Design the hollow shaft that links motor, brake and gear in a robot joint; 200 a year. Datum is the inner face of the front bearing, positive toward the gear. Two 6805 bearings (25 mm bore, 7 mm wide) lie at 0 to 7 and -40 to -33 mm. The magnet ring, 27.5 mm in bore, is bonded on from -28.5 to -4 mm. A lip seal for 25 mm runs near +11 mm. The gear's wave generator sits from +30 to +40 mm, and brake disc and encoder ring from -64 to -44 mm, all with 24 mm bores that have a flat. A 16 mm cable tube passes through and turns far more slowly. The shaft carries 2 Nm at up to 3,030 rpm, and a felt washer rubs on its front end.

The cable tube sets the size, not the torque. An 18 mm bore leaves 1 mm round the tube, and at the 24 mm ends the stress is only 2,000 × 12 / 22,270 = 1.1 MPa. I turn the shaft from C45, since it can be hardened locally: the seal lip would soon wear a groove in soft steel. The journals are ground to 25.01 mm, a light press in the bearings.

The diameter steps down from the middle to both ends, from 27.44 to 25 to 24 mm, so every part slides freely to its own seat, but for the rear bearing, which grips 4 mm early, where no seal runs. Ahead of the front bearing, from +7 to +30 mm, the journal is ground down to 24.95 mm. At 25.01 mm all the way, that bearing would grip 23 mm too early and be forced across the seal's track, which it could score. The shoulders at 0 and -33 mm locate the bearings. A 2 mm collar starts at -4 mm, and the magnet ring is pushed against it from behind, which lines it up with the stator.

Each 24 mm end has one flat, 0.6 mm deep, for wave generator, brake disc and encoder ring. A keyway would cut too far into a 3 mm wall.

The part in build123d (millimetres):

```python
"""Shoulder rotor shaft. The brief's datum, the inner face of the front bearing, lies at z = 100; +z points toward the gear."""

import functools
import math
from dataclasses import dataclass
from build123d import *

GLUE = 0.06
PRESS = 0.01
TRACK_RELIEF = 0.05  # on the diameter, ahead of the front bearing, so that it slides over the seal's track
RING_WIDTH = 8
CASE_FLANGE = 4
PLATE_SPIGOT = 3
WAVE_WASHER = 2
SHAFT_FLAT = 0.6
READER_HEIGHT = 10.6
TAIL_SUPPORT = 5
TAIL_LIP = 1


@dataclass(frozen=True)
class Drive:
    """The two like drives of one joint module, whose axes cross. Heights run outward along an axis, from that crossing."""
    name: str
    size: int  # of the strain-wave gear
    od: float
    face: float
    gear: tuple  # outside, bolt circle, length, length of the fixed ring
    output: tuple  # outside, bolt circle, bore
    screw: float
    bolts: int  # on each ring of the gear
    screw_lengths: tuple  # gear to housing, link to gear, brake to case
    case_od: float
    case_screw: float
    stator: tuple  # outside, bore, length
    bearing: tuple  # number, bore, outside, width, over the inner ring
    seal: tuple  # outside, width
    hub: float
    shaft_bore: float
    tube: float
    brake: tuple  # outside, length
    reader: float
    flange: float
    link_wall: float
    link_end: float
    cap: float
    watts: int
    lead: float  # of the motor, over its insulation
    torque: tuple  # motor, brake, joint rated, joint peak
    grams: tuple  # stator, magnet ring, gear, brake

    journal = property(lambda j: j.bearing[1])
    nose = property(lambda j: j.journal - 1)
    rotor_seat = property(lambda j: j.journal + 2.5)
    ring_seat = property(lambda j: j.face - RING_WIDTH)
    front_wall = property(lambda j: j.face + 3 - j.bearing[3])
    gear_foot = property(lambda j: j.face + CASE_FLANGE)
    hub_top = property(lambda j: j.gear_foot + j.seal[1] + 1)
    gear_top = property(lambda j: j.gear_foot + j.gear[2])
    wave_foot = property(lambda j: j.gear_top - 15)
    wave_top = property(lambda j: j.gear_top - 5)
    link_seat = property(lambda j: j.gear_top + j.flange)
    link_back = property(lambda j: j.link_seat + j.link_wall)
    stator_top = property(lambda j: j.front_wall - 2)
    stator_foot = property(lambda j: j.stator_top - j.stator[2])
    case_rear = property(lambda j: j.stator_foot - 5)
    plate_top = property(lambda j: j.case_rear + PLATE_SPIGOT)
    plate_back = property(lambda j: j.plate_top - j.bearing[3] - WAVE_WASHER - 2)
    brake_back = property(lambda j: j.plate_back - j.brake[1])
    shaft_tail = property(lambda j: j.brake_back - 4)
    tube_shoulder = property(lambda j: j.brake_back - 5)
    reader_back = property(lambda j: j.brake_back - READER_HEIGHT)
    support_back = property(lambda j: j.reader_back - TAIL_SUPPORT)
    tube_tail = property(lambda j: j.support_back + TAIL_LIP + 0.5)
    tube_seat = property(lambda j: j.tube - 0.6)
    case_pcd = property(lambda j: (j.case_od + j.stator[0]) / 2)
    lead_r = property(lambda j: j.stator[0] / 2 - 5)
    felt = property(lambda j: j.nose + 6)
    skirt = property(lambda j: j.gear[0] + 3)
    pilot = property(lambda j: j.tube + 12)
    recess = property(lambda j: j.output[1] + 12)
    cap_top = property(lambda j: round(0.47 * j.od))


SHOULDER = Drive("Shoulder", 25, od=128, face=104, gear=(110, 102, 37, 22), output=(85, 77, 64), screw=4, bolts=12, screw_lengths=(35, 20, 16), case_od=88, case_screw=3,
                 stator=(76, 46, 29), bearing=(6805, 25, 37, 7, 28.8), seal=(32, 4), hub=46, shaft_bore=18, tube=16, brake=(70, 16), reader=52,
                 flange=5, link_wall=8, link_end=186, cap=98, watts=400, lead=2, torque=(2, 2, 140, 204), grams=(480, 115, 1310, 330))


def slab(x0, x1, y0, y1, z0, z1):
    return Solid.make_box(x1 - x0, y1 - y0, z1 - z0, Plane((x0, y0, z0)))


def chamfered(points):
    """A closed outline of (r, z); a third figure chamfers that corner."""
    out = []
    for k, p in enumerate(points):
        if len(p) == 2:
            out.append(p)
            continue
        for q in (points[k - 1], points[(k + 1) % len(points)]):
            part = p[2] / math.dist(p[:2], q[:2])
            out.append((p[0] + (q[0] - p[0]) * part, p[1] + (q[1] - p[1]) * part))
    return out


def half_section(points):
    return Face(Wire.make_polygon([(r, 0, z) for r, z in chamfered(points)]))


def rotor_shaft_outline(j):
    nose, journal, seat, collar = j.nose / 2, (j.journal + PRESS) / 2, (j.rotor_seat - GLUE) / 2, j.stator_top - 2
    track, bearing_end = (j.journal - TRACK_RELIEF) / 2, j.front_wall + j.bearing[3]
    return [(j.shaft_bore / 2, j.shaft_tail), (nose, j.shaft_tail, 0.3), (nose, j.plate_back), (journal, j.plate_back, 0.3), (journal, j.plate_top), (seat, j.plate_top, 0.3),
            (seat, collar), (seat + 1.5, collar), (seat + 1.5, collar + 2), (seat, collar + 2), (seat, j.front_wall), (journal, j.front_wall),
            (journal, bearing_end), (track, bearing_end), (track, j.wave_foot, 0.3), (nose, j.wave_foot), (nose, j.wave_top, 0.3), (j.shaft_bore / 2, j.wave_top)]


@functools.cache
def make_rotor_shaft(j):
    with BuildPart() as shaft:
        revolve(half_section(rotor_shaft_outline(j)), Axis.Z)
        add([slab(j.nose / 2 - SHAFT_FLAT, j.nose, -j.nose, j.nose, *ends) for ends in ((j.shaft_tail - 1, j.plate_back), (j.wave_foot, j.wave_top + 1))], mode=Mode.SUBTRACT)
    return shaft.part


result = make_rotor_shaft(SHOULDER)
```
